Inside a valve actuator, this deck holds the output shaft's upper bearing and the limit switchgear. Its underside rests on housing bosses. Measure from there and from the shaft's axis, in mm.

- Bearing: 42 outside, 12 wide, top at −0.3. It is already on the shaft when the deck is lowered. It pushes up to 1.6 kN sideways and 0.5 kN upward.
- Counter gear: M3 shoulder screw at (31.5, 0), seat at +5.
- Two stacked switches at (−36, 0): seat at +18.5, M2 screws 9.5 apart along y.
- Capacitor, 47 × 23 × 35, with an M4 lug at (−45, −25).
- Room: x −104 to 64, y −53 to 50, less cover-screw bosses at x 63, −34 and −103, y ±52, and two pads for the terminal box's screws, about 8 wide at y ±36, which reach in from that end to x = −100.
- Motor leads rise at (55, 39). Wires to the terminals pass beyond x = −80, between y = −10 and 45.

Mains parts sit on it, so it needs an earth point. We make 2,000 a year.

Bearing housing, gear seat and switch pillar stand at different heights on one plate. Die-casting in A380 forms them together, and being metal the deck can be earthed. The plate is 4 mm thick.

The bearing's housing hangs 12 mm below the plate, with a wall of at least 3.5 mm. Its 42 mm bore is machined to a sliding fit, because the deck comes down over a bearing already on the shaft. The opening above is only 36 mm, so a 3 mm lip stops the shaft from rising more than 0.3 mm.

The bearing's side load must not shift the deck, so two 4 mm dowels locate it. One has a round hole. The other has a slot 1 mm longer, pointing at the first, which takes up errors in their spacing. If one dowel took all 1.6 kN, the pressure on 4 × 4 mm would be 100 MPa, under the alloy's yield of about 160 MPa.

Cut-outs clear the cover's bosses and the terminal box's pads, and let the wires through. Four M4 screws hold the deck down.

The model, in CadQuery:

```python
"""Deck."""

from math import radians, tan
import cadquery as cq

DRAFT = 1.1
HALF_W = 57
END_X = -108
SKIN = 4
COVER_X = 68
COVER_SCREWS = [(x, y) for x in (63, -34, -103) for y in (52, -52)]
LEAD_WAY = (55, 39)
DECK_Z = 43
DECK_T = 4
B6004 = (20, 42, 12)
DECK_SCREWS, DECK_DOWELS, DOWEL_PLAY = [(56, 26), (-71, 36), (-71, -8), (56, -26)], [(56, -37), (-71, 6)], 1
COUNT_M = 0.6
COUNT_PINION = 17
COUNT_WHEEL = 88
SWITCH_X = -36
SWITCH_Z = 61.5
SWITCH_HOLES = 9.5
CAPACITOR_AT, DECK_EARTH, TIES = (-45, -25), (-58, 1), [(20, 39), (-58, 26)]
THREADS = {2: (0.4, 1.6), 2.5: (0.45, 2.05), 3: (0.5, 2.5), 4: (0.7, 3.3), 5: (0.8, 4.2), 8: (1.25, 6.8), 10: (1.5, 8.5), 12: (1.75, 10.2)}  # pitch, tap drill
LAY_X = COUNT_M * (COUNT_PINION + COUNT_WHEEL) / 2
COVER_MID, COVER_L = (COVER_X + END_X) / 2, COVER_X - END_X


def holes(z, places, d, depth):
    return cq.Workplane(origin=(0, 0, z)).pushPoints(places).circle(d / 2).extrude(-depth)


def tapped(z, places, d, depth):
    pitch, drill = THREADS[d]
    return holes(z, places, d, depth).union(holes(z, places, drill, depth + 2 * pitch))


def bosses(z, places, d, height, way=1):
    """Drafted round bosses, d across at their tips."""
    base = d / 2 + height * tan(radians(DRAFT))
    return cq.Workplane().newObject(
        [cq.Solid.makeCone(base, d / 2, height, cq.Vector(x, y, z), cq.Vector(0, 0, way)) for x, y in places]
    )


SWITCH_SCREWS = [(SWITCH_X, side * SWITCH_HOLES / 2) for side in (1, -1)]
LAY_SEAT = DECK_T + 1
DOWEL_SLOT = cq.Plane(
    origin=(*DECK_DOWELS[1], 0),
    xDir=cq.Vector(*DECK_DOWELS[0]) - cq.Vector(*DECK_DOWELS[1]),
    normal=(0, 0, 1),
)


def deck_casting():
    outline = (
        cq.Sketch()
        .push([(COVER_MID, -1.5)])
        .rect(COVER_L - 2 * SKIN - 3, 2 * (HALF_W - SKIN) - 6)
        .reset()
        .push(COVER_SCREWS)
        .rect(16, 16, mode="s")
        .reset()
        .push([(LEAD_WAY[0] + 4, LEAD_WAY[1] + 7.5)])
        .rect(30, 30, mode="s")
        .reset()
        .push([(END_X, 22)])
        .rect(62, 72, mode="s")
        .rect(27, 4 * HALF_W, mode="s")
        .reset()
        .clean()
        .vertices()
        .fillet(2)
        .reset()
    )
    switch_boss = (
        cq.Workplane()
        .moveTo(SWITCH_X, 0)
        .slot2D(SWITCH_HOLES + 8, 7, 90)
        .extrude(SWITCH_Z - DECK_Z, taper=DRAFT)
    )
    return (
        cq.Workplane()
        .placeSketch(outline)
        .extrude(DECK_T, taper=2)
        .union(bosses(0, [(0, 0)], B6004[1] + 7, B6004[2], -1))
        .union(bosses(0, [(LAY_X, 0)], 10, LAY_SEAT))
        .union(bosses(0, [(LAY_X, 0), CAPACITOR_AT, DECK_EARTH], 8, 3, -1))
        .union(switch_boss)
        .cut(bosses(DECK_T, [(x, y + side * 4) for x, y in TIES for side in (1, -1)], 4, DECK_T, -1))  # for cable ties
        .cut(bosses(DECK_T, [(0, 0)], B6004[1] - 6, DECK_T, -1))
        .cut(bosses(-B6004[2], [(0, 0)], B6004[1] - 0.9, B6004[2]))
    )


result = (
    deck_casting()
    .cut(holes(0, [(0, 0)], B6004[1], B6004[2]))  # H7: it slides over the bearing
    .cut(holes(DECK_T, DECK_SCREWS, 4.5, DECK_T))
    .cut(holes(DECK_T, DECK_DOWELS[:1], 4, DECK_T))
    .cut(cq.Workplane(DOWEL_SLOT).slot2D(DOWEL_PLAY + 4, 4).extrude(DECK_T))
    .cut(holes(DECK_T, [CAPACITOR_AT, DECK_EARTH], 4, 10))
    .cut(holes(LAY_SEAT, [(LAY_X, 0)], 3, 10))
    .cut(tapped(SWITCH_Z - DECK_Z, SWITCH_SCREWS, 2, 8))
)
```
